- Closes the battery bay in a robot's back. It opens often, by hand and without tools.
- Datum: the waist axis at floor level; x sideways, y back, z up.
- Bay sides: 3.42 mm plates, outer faces at x ±59.42, inner at ±56, rear edges at y 75. Each has a window from y 7 to 63 and z 698 to 736. Behind y 62 the plates end at z 744.
- Bay floor: a plate from z 686 to 692.35.
- Pack: 105 mm wide, its rear face at y 75, z 694 to 742. Straps hold its 430 g, but it can shift sideways.
- Above the bay, a back cover ends at y 67, so the bay's top is open behind it.
- Falls on the back are possible. Two bumpers on the back cover, from z 747.5 up, reach y 85.
- 40 a year; no mould can be paid for.

Snap arms, guides and a thin pan in one piece would need a costly mould, so the door is sintered in PA12, which also bends well enough for snaps.

The pan has a 2.5 mm wall and covers the bay's full width. A ledge on its upper edge runs forward to y 67.3 and roofs the gap behind the back cover.

Two arms reach round the side plates and hook behind the windows' rear edges. Each is 1.8 mm thick and 14 mm high, with a 1.2 mm barb. Going on, an arm bends by that 1.2 mm over about 16 mm, a strain of 1.5 x 1.8 x 1.2 / 16² = 1.3%. At 1650 MPa that takes 14 x 1.8³ x 1650 x 1.2 / (4 x 16³) = 10 N. On the barb's 45° rear face, with friction of 0.3, it makes 18 N an arm, so I expect a straight pull of about 37 N to free the door, which is to be tested.

To free the arms over those 16 mm, the pan's rim is set back by 0.4 mm beside each arm, up to y 77.5, so that the slot at the arm's root is 0.6 mm wide. A straight rim would leave only 0.2 mm there, over 2.2 mm, and sintering would fuse that slot. The arm would then bend over 13.8 mm, with a strain of 1.7%, and the pull would rise to about 57 N.

Two inner guides, 12 mm long, slip inside the plates and leave the pack 0.6 mm on each side, so it stays centred.

The part in CadQuery (millimetres):

```python
"""Battery door."""

import cadquery as cq

THICK = 3.42
PLATE = 6.35
FORK_PLAY = 0.2  # between each arm and its side plate, and under the guides
BASE_Z = 686
BASE_HALF = 56
FRAME_BACK = 62
BAY_BACK = 75
BASE_TOP = BASE_Z + PLATE
SIDE_X = BASE_HALF + THICK
SHELF_Z = 745
SIDE_WINDOW = (35, 717, 56, 38, 8)
SHELL_WALL, SHELL_SEAT = 2.5, 3.7
BACK_DEPTH = 5  # of back shell and door, behind the frame
BACK_Y, DOOR_Y = FRAME_BACK + BACK_DEPTH, BAY_BACK + BACK_DEPTH
DOOR_TOP, SHELL_GAP = SHELF_Z + 2, 0.3
DOOR_ARM, DOOR_BARB, DOOR_GUIDE = (1.8, 14), 1.2, (2.6, 12)  # thickness and height; depth; thickness and length
ARM_SLOT = 0.6  # between an arm's root and the pan's rim: sintering would fuse a narrower one


def slab(corners, back, depth):
    """A symmetric slab reaching forward from back, from its lower and upper +x corners: x, z and radius."""
    (x, bottom, bottom_radius), (_, top, top_radius) = corners
    return (
        cq.Workplane("XZ", origin=(0, back, (bottom + top) / 2))
        .rect(2 * x, top - bottom)
        .extrude(depth)
        .edges("|Y").edges("<Z").fillet(bottom_radius)
        .edges("|Y").edges(">Z").fillet(top_radius)
    )


def back_panel(corners, back):
    """A pan of that half outline, its face at back, whose rim ends SHELL_GAP behind the side plates' rear edges."""
    pocket = [(x - SHELL_WALL, z + SHELL_WALL * (1 if z == corners[0][1] else -1), max(1, r - SHELL_WALL)) for x, z, r in corners]
    pan = slab(corners, back, BACK_DEPTH - SHELL_GAP).faces(">Y").edges().fillet(1.5)
    return pan.cut(slab(pocket, back - SHELL_WALL, BACK_DEPTH))


# Two arms snap into the windows of the chest's sides, and a straight pull of about 37 N takes it off; it roofs the bay, and its guides stand on the base and centre the pack
inside, edge = SIDE_X + FORK_PLAY, SIDE_WINDOW[0] + SIDE_WINDOW[2] / 2
barb, outside, back = SIDE_X - DOOR_BARB, inside + DOOR_ARM[0], DOOR_Y - SHELL_WALL
arm = [(SIDE_X - 3, DOOR_Y - 0.5), (SIDE_X - 3, back), (inside, back), (inside, edge + 0.1), (barb, edge - DOOR_BARB - 0.1), (barb, edge - 2.5), (inside + 1, edge - 7),
       (outside + 1, edge - 7), (outside, edge - 3), (outside, DOOR_Y - 0.5)]

door = back_panel([(SIDE_X, BASE_Z - SHELL_SEAT, 8), (SIDE_X, DOOR_TOP, 2)], DOOR_Y)

# sets the rim back beside the arms
slots = (
    cq.Workplane("XY", origin=(0, back - BACK_DEPTH / 2, SIDE_WINDOW[1]))
    .pushPoints([(-SIDE_X, 0), (SIDE_X, 0)])
    .box(2 * (ARM_SLOT - FORK_PLAY), BACK_DEPTH, DOOR_ARM[1] + 2 * ARM_SLOT)
)
door = door.cut(slots)

roof = (
    cq.Workplane("XY", origin=(0, BACK_Y + SHELL_GAP, DOOR_TOP - SHELL_WALL))
    .box(2 * SIDE_X - 4, back - BACK_Y - 1, SHELL_WALL, centered=(True, False, False))
)
door = door.union(roof)

snap = (
    cq.Workplane("XY", origin=(0, 0, SIDE_WINDOW[1]))
    .polyline(arm).close()
    .extrude(DOOR_ARM[1] / 2, both=True)
    .edges("|Z").edges(">Y").edges(">X").fillet(1.5)
)
door = door.union(snap).union(snap.mirror("YZ"))

foot = BASE_TOP + FORK_PLAY
nose = [(BASE_HALF - SHELL_GAP, back), (BASE_HALF - SHELL_GAP, back - DOOR_GUIDE[1] + 2), (BASE_HALF - 1, back - DOOR_GUIDE[1]), (BASE_HALF - DOOR_GUIDE[0] + 0.4, back - DOOR_GUIDE[1]),
        (BASE_HALF - SHELL_GAP - DOOR_GUIDE[0], back - DOOR_GUIDE[1] + 2), (BASE_HALF - SHELL_GAP - DOOR_GUIDE[0], back)]
guide = (
    cq.Workplane("XY", origin=(0, 0, foot))
    .polyline(nose).close()
    .extrude(DOOR_TOP - SHELL_WALL - 1 - foot)
)
door = door.union(guide).union(guide.mirror("YZ"))

result = door
```
